Beside the loading space of a machine a side wall is missing. It must keep hands out from the side.

Take y from the machine's front face and z from the floor. The deck's top is at z = 680 and a shelf's lower edge at z = 1,285. The hood begins at y = 980. Two posts, 50 mm square tube, stand at y = 62 and 790; their outer faces are the mounting plane and have M5 rivet nuts, set flush, at z = 760 and 1,200.

Inside, a moving table passes 178 mm from that plane. A push of 100 N by hand must not bring the wall near it. The wall comes off now and then for cable work. Indoor use; 80 a year, one for each side.

Only a hand's push loads this wall, and there is plenty of room behind it, so a flat sheet will do. It is 1.5 mm DC01, laser-cut and powder-coated.

Taken as a plain strip from post to post, it bows 100 x 728³ / (48 x 210,000 x 168) = 23 mm under 100 N. Pushed at its free rear edge, it gives about 31 mm. That leaves over 140 mm to the table. Folded edges would stiffen it, but add bends for no need.

The sheet is 948 x 599 mm. It stays 5 mm above the deck, 1 mm under the shelf and 2 mm from the hood, gaps too small for a hand. At the rear it stands 163 mm past the second post.

Four 5.5 mm holes match the posts' M5 nuts, so it comes off from outside. It has no front or back, and one piece fits either side.

The part in build123d (millimetres):

```python
"""Shelf panel."""

from build123d import *

DECK_Z = 680
PANEL_T = 1.5
HOOD_Y = 980
HOOD_Z = (1285, 2060)
PANEL_Z = DECK_Z + 5
SIDE_SCREW_ZS = (760, 1200, 1420, 1950)
SHELF_Y = (30, HOOD_Y - 2)
SHELF_POSTS = (62, 790)
CLEAR = {3: 3.4, 4: 4.5, 5: 5.5, 6: 6.6, 8: 9, 12: 13.5}
RIGHT = (1, 0, 0)
UNDER = (Align.CENTER, Align.CENTER, Align.MAX)


def facing(point, way):
    return Plane(point, z_dir=way).location


def holes(d, points, way, depth, mouth=0):
    """Holes in a face that looks along way; mouth is the diameter of a 90 degree chamfer or countersink. d may be the two together."""
    d, mouth = d if isinstance(d, tuple) else (d, mouth)
    with Locations([facing(point, way) for point in points]):
        Cylinder(d / 2, depth, align=UNDER, mode=Mode.SUBTRACT)
        if mouth:
            Cone(d / 2, mouth / 2, (mouth - d) / 2, align=UNDER, mode=Mode.SUBTRACT)


def along_x(section, xs, mode=Mode.ADD):
    extrude(Plane.YZ.offset(xs[0]) * section, xs[1] - xs[0], dir=RIGHT, mode=mode)


def outline(points, radius=0):
    with BuildSketch(mode=Mode.PRIVATE) as shape:
        with BuildLine():
            Polyline(*points, close=True)
        make_face()
        if radius:
            fillet(shape.vertices(), radius)
    return shape.sketch


def window(us, vs, radius=3):
    return outline([(us[0], vs[0]), (us[1], vs[0]), (us[1], vs[1]), (us[0], vs[1])], radius)


with BuildPart() as panel:
    along_x(window(SHELF_Y, (PANEL_Z, HOOD_Z[0] - 1)), (-PANEL_T / 2, PANEL_T / 2))
    holes(CLEAR[5], [(PANEL_T / 2, y, z) for y in SHELF_POSTS for z in SIDE_SCREW_ZS[:2]], RIGHT, PANEL_T)

result = panel.part
```
